- Joins a microscope's condenser to the lamp arm above it and guides the phase slider between them.
- Datum: optical axis and the condenser's flat top, z = 0; mm. The arm's underside is at z = 24.5.
- Arm: a 44 mm socket, 9 deep, with one M5 cone-point screw entering from the right 4.5 mm above the underside. Loosening it must free the whole condenser for tall flasks.
- Condenser: 75.5 mm across, M3 threads at (±14, ±27).
- Slider: 30 wide, 8 thick, 178 long. It rests on the condenser's top, moves left and right in 26 mm steps and comes out to the left. An M4 ball plunger clicks into its rear edge with 2 to 5 N. Its grip stands out from the front edge, 63.4 mm left of the slider's middle: a 5 mm stem 14 long, then a 10 mm knob 10 long. At the right-hand step the stem meets the mount and stops the slider.
- Centring screws in the slider, at 225° and 315° and z = 4.5, are turned with a 2 mm hex key while in use.
- Light passes through a 22 mm window.
- Hanging weight: an estimated 0.5 kg. Ethanol wiping.
- Yearly need: 400.

One screw has to hold the condenser, pull it up square and let it go again. So the mount is a turned piece with a 43.96 mm spigot, and the spigot's groove has a 45° flank. The cone point bears on that flank and draws the mount's face against the arm. The groove runs all round, so the slider can be turned square before clamping.

- **Slider guide:** a channel 30.1 x 8.1 mm is milled right across the underside, and the condenser's top closes it. Its walls guide the slider over the mount's full width with 0.1 mm of play.
- **Key holes:** two 4 mm holes at 225° and 315° line up with the centring screws of whichever annulus is on the axis. At the slider's right-hand step, though, the grip's knob stands 32 to 42 mm left of the axis and 29 to 39 mm in front of it, right across the line of the 225° hole, and blocks the hex key. So the grip's designer is asked to leave off the 10 mm knob: the 5 mm stem alone, 14 mm long, clears the key by 3 mm and still stops the slider. Fingers can hold the slider by its left end, which stands 24 mm clear of the mount at that step. The mount's holes and channel suit this grip as they are.
- **Detent:** the ball plunger's thread enters the channel from the rear.
- **Screws:** four counterbores, 4.5 mm deep, sink the 3 mm M3 heads below the face that meets the arm.
- **Light:** a 28 mm bore clears the 22 mm window.

6061 is light to hang from the arm and is black anodised.

CAD program (CadQuery, mm):

```python
"""Condenser mount."""

import math
import cadquery as cq

CLEAR = {2.5: 2.9, 3: 3.4, 4: 4.5, 6: 6.6}  # screw clearance holes
SINK = {3: 6, 4: 8}  # counterbores for cap screws
SLIDE_PLAY = 0.1


def pairs(*places):
    return [(side * x, *rest) for x, *rest in places for side in (-1, 1)]


def polar(r, angle):
    return r * math.cos(math.radians(angle)), r * math.sin(math.radians(angle))


def flanked(d, z):
    """A spigot's dovetail groove: a cone-point screw at the height z bears on its 45 degree flank and draws the joint shut."""
    return [(d - 0.04, z - 3), (d - 6, z - 3), (d - 6, z - 0.5), (d - 0.04, z + 2.48)]


ARM_UNDER = 401
MOUNT_SPIGOT = 44
MOUNT_CLAMP = 4.5
CONDENSER_Z = 326
CONDENSER_H = 50.5
SLIDER_T = 8
SLIDER_W = 30
MOUNT_H = ARM_UNDER - CONDENSER_Z - CONDENSER_H
CONDENSER_HOLES, CONDENSER_SINK = pairs((14, -27), (14, 27)), 4.5
KEY_D = 4
KEY_ANGLES = (225, 315)
CENTRING_Z = 4.5
PLUNGER_TAPPED = 11
MOUNT = ([(75.5, 0), (78, MOUNT_H), (MOUNT_SPIGOT - 0.04, MOUNT_H), *flanked(MOUNT_SPIGOT, MOUNT_H + MOUNT_CLAMP), (MOUNT_SPIGOT - 0.04, MOUNT_H + 8), (43, MOUNT_H + 8.5)], [(28, 0), (28, MOUNT_H + 8.5)])


def turned(outside, bore):
    """A round piece."""
    points = [(d / 2, z) for d, z in [*outside, *bore[::-1]]]
    return cq.Workplane("XZ").polyline(points).close().revolve(360, (0, 0), (0, 1))


def sunk_thread(place, d, length, reach):
    """A hole out from a place: a thread, and clearance beyond it."""
    thread = place.circle(d / 2).extrude(length)
    clearance = place.workplane(offset=length).circle(CLEAR[d] / 2).extrude(reach - length)
    return thread.union(clearance)


def radial(angle, r, z):
    """A workplane that looks outward from the z axis."""
    return cq.Workplane(cq.Plane(origin=(*polar(r, angle), z), xDir=(0, 0, 1), normal=(*polar(1, angle), 0)))


mount = (
    turned(*MOUNT)
    .cut(cq.Workplane("XY").box(80, SLIDER_W + SLIDE_PLAY, SLIDER_T + SLIDE_PLAY, centered=(True, True, False)))  # its walls guide the slider from end to end
    .copyWorkplane(cq.Workplane("XY", origin=(0, 0, MOUNT_H)))
    .pushPoints(CONDENSER_HOLES)
    .cboreHole(CLEAR[3], SINK[3], CONDENSER_SINK)
)
for a in KEY_ANGLES:
    mount = mount.cut(radial(a, SLIDER_W / 2, CENTRING_Z).circle(KEY_D / 2).extrude(25))
mount = mount.cut(sunk_thread(radial(90, SLIDER_W / 2, (SLIDER_T + SLIDE_PLAY) / 2), 4, PLUNGER_TAPPED, 25))

result = mount
```
